We need a small support for the far side of a right-angle bevel drive in our pipe crawler, 300 a year. It steadies two shafts that would otherwise overhang.

Datum: the motor's axis, and the plane of two post ends, with z pointing away from the motor. The posts are 10 mm square, at 22.5 either side of the axis, each with a reamed 5 mm seat 3 deep and an M4 thread below it. The motor shaft is 8 mm and ends at z = 5.5. A 688 bearing (8 × 16 × 5) goes on it, flush with z = 0. The bevel wheel's fixed 8 mm pin crosses the axis at z = 16.5, square to the line of the posts, and ends 2 past the axis. On the side the pin comes from, the wheel's flat face stands 10.2 short of the axis; its teeth, from 17 off the pin outward, reach to 8 short.

Tooth forces put up to 570 N on each shaft, in opposite directions along the line of the posts. It runs inside the sealed hull, lightly greased.

The two tooth forces oppose each other, so one solid piece between them cancels most of the load before it reaches the posts. I mill it from 6061-T6.

The plate is 8 thick. A shoulder screw with a 10 mm shoulder passes it and still enters each post's reamed seat by 2, which locates the bridge without dowels. The bearing seat is 5 deep and 0.01 under size for a light press. Behind it a 14 mm recess runs to 6.5, leaving a shoulder for the outer ring and 1 mm of room beyond the shaft's end.

An eye rises from the plate to z = 24, bored 8 for the pin. It is 10 wide, 5.2 clear of the wheel's flat face, and the pin enters it by 7: 570 / (7 × 8) = 10 MPa, low enough for plain aluminium. The eye is 22 long, which leaves 7 of metal on each side of the pin in the direction of the load.

The model, in CadQuery:

```python
"""Pinion bridge."""

import cadquery as cq

FITTED_D = 5
MODULE = 1.5
IDLER_TEETH = 36
CHASSIS_HALF = 4
IDLER_PITCH = MODULE * IDLER_TEETH
DRIVE_Y = IDLER_PITCH
PIN_D = 8
MOTOR_FACE = 12
NOSE_BEARING, NOSE_BOSS, BRIDGE_HALF, BRIDGE_SCREW = 25.5, 9.5, 5, 22.5  # 688, beyond the bevel pinion, from the motor's face and axis
BRIDGE_EYE = DRIVE_Y - MOTOR_FACE - NOSE_BEARING
EYE_HALF = 11
EYE_END = 7.5
BEARINGS = {"688": (8, 10.8, 16, 5), "6901": (12, 15.8, 24, 6), "6804": (20, 23.8, 32, 7), "6813": (65, 71.5, 85, 10)}  # bore, inner ring, outside, width
BEARING_PRESS = 0.005
LEAD_IN = 0.4


def make_pinion_bridge():
    """Its bearing carries the end of the gearmotor's shaft and its eye the end of the drive pin, so that neither bevel gear is overhung."""
    thick, (_, _, seat, width) = 2 * CHASSIS_HALF, BEARINGS["688"]
    seat_r = seat / 2 - BEARING_PRESS

    plate = (
        cq.Workplane("XY")
        .slot2D(2 * (BRIDGE_SCREW + BRIDGE_HALF), 2 * BRIDGE_HALF, 90)
        .extrude(thick)
        .union(cq.Workplane("XY").circle(NOSE_BOSS).extrude(thick))
        .edges("|Z")
        .filter(lambda e: 1 < abs(e.Center().y) < NOSE_BOSS)
        .fillet(4.5)
    )
    bearing_seat = (
        cq.Workplane("XZ")
        .polyline([
            (0, 0),
            (seat_r + LEAD_IN, 0),
            (seat_r, LEAD_IN),
            (seat_r, width),
            (7, width),
            (7, width + 1.5),
            (0, width + 1.5),
        ])
        .close()
        .revolve(360, (0, 0), (0, 1))
    )
    eye = (
        cq.Workplane("XY", origin=(0, 0, thick))
        .rect(2 * BRIDGE_HALF, 2 * EYE_HALF)
        .extrude(BRIDGE_EYE + EYE_END - thick)
        .edges("|Z")
        .fillet(1)
    )
    return (
        plate.cut(bearing_seat)
        .union(eye)
        .copyWorkplane(cq.Workplane("YZ", origin=(BRIDGE_HALF, 0, BRIDGE_EYE)))
        .cskHole(PIN_D, PIN_D + 2 * LEAD_IN, 90)
        .copyWorkplane(cq.Workplane("XY", origin=(0, 0, thick)))
        .pushPoints([(0, -BRIDGE_SCREW), (0, BRIDGE_SCREW)])
        .hole(FITTED_D, thick)
    )


result = make_pinion_bridge()
```
